Cool a 10 W vision computer that sits inside a sealed mower housing, on a flat aluminium plate of 140 × 54 mm. From the centre of the plate's underside, the way to the outside air is a window 60 mm across the mower, 46 mm along it and 14 mm deep; below it there is free room 67 mm across and 85 mm down from the plate, with air moving fore and aft. About 9 mm ahead of the window, a wall of the housing reaches 62 mm down from the plate. The plate may run 50 K above the air, the part hangs in splashed water and grass dust, and 10,000 are needed a year.

Straight fins in a fore-and-aft draught have one constant section, so an extruded 6063 profile sawn to length is the cheapest form. It needs no machining.

The section is 58 mm wide and the piece 42 mm long, which leaves just under 1 mm a side across the window and 2 mm along it. A 5 mm base spreads the heat to eight 2 mm fins. Their 6 mm gaps are wide enough for grass dust to fall through.

At 50 mm total height, 36 mm of fin hangs below the window. That exposes about 0.024 m² of fin surface. With 10 W/m²K, the rise is 10/(0.024 × 10) = 42 K, under the 50 K allowed; the real air flow has to be tested, as the wall ahead reaches 12 mm lower than the fins and the air must rise behind it to reach them. The top face is left plain, to lie fully on the plate, where a thin layer of heat-conducting glue holds it.

The model, in OpenSCAD:

```openscad
// Heat sink. It hangs under the computer's plate, out through the housing's window.
//
// Modelled upside down: z = 0 is the face on the plate, z runs down from there, and x runs fore and aft.

$fn = 96;

SINK_W = 58;
SINK_L = 42;
SINK_BASE = 5;
SINK_H = 50;
SINK_FINS = 8;
FIN_T = 2;

// An outline of y and z, extruded to both sides.
module across(reach) {
    rotate([90, 0, 90])
        linear_extrude(height = 2 * reach, center = true)
            children();
}

module sink_section() {
    pitch = (SINK_W - FIN_T) / (SINK_FINS - 1);
    edge = SINK_W / 2;

    translate([-edge, 0])
        square([SINK_W, SINK_BASE]);
    for (k = [0 : SINK_FINS - 1])
        translate([-edge + k * pitch, 0])
            square([FIN_T, SINK_H]);
}

across(SINK_L / 2)
    sink_section();
```
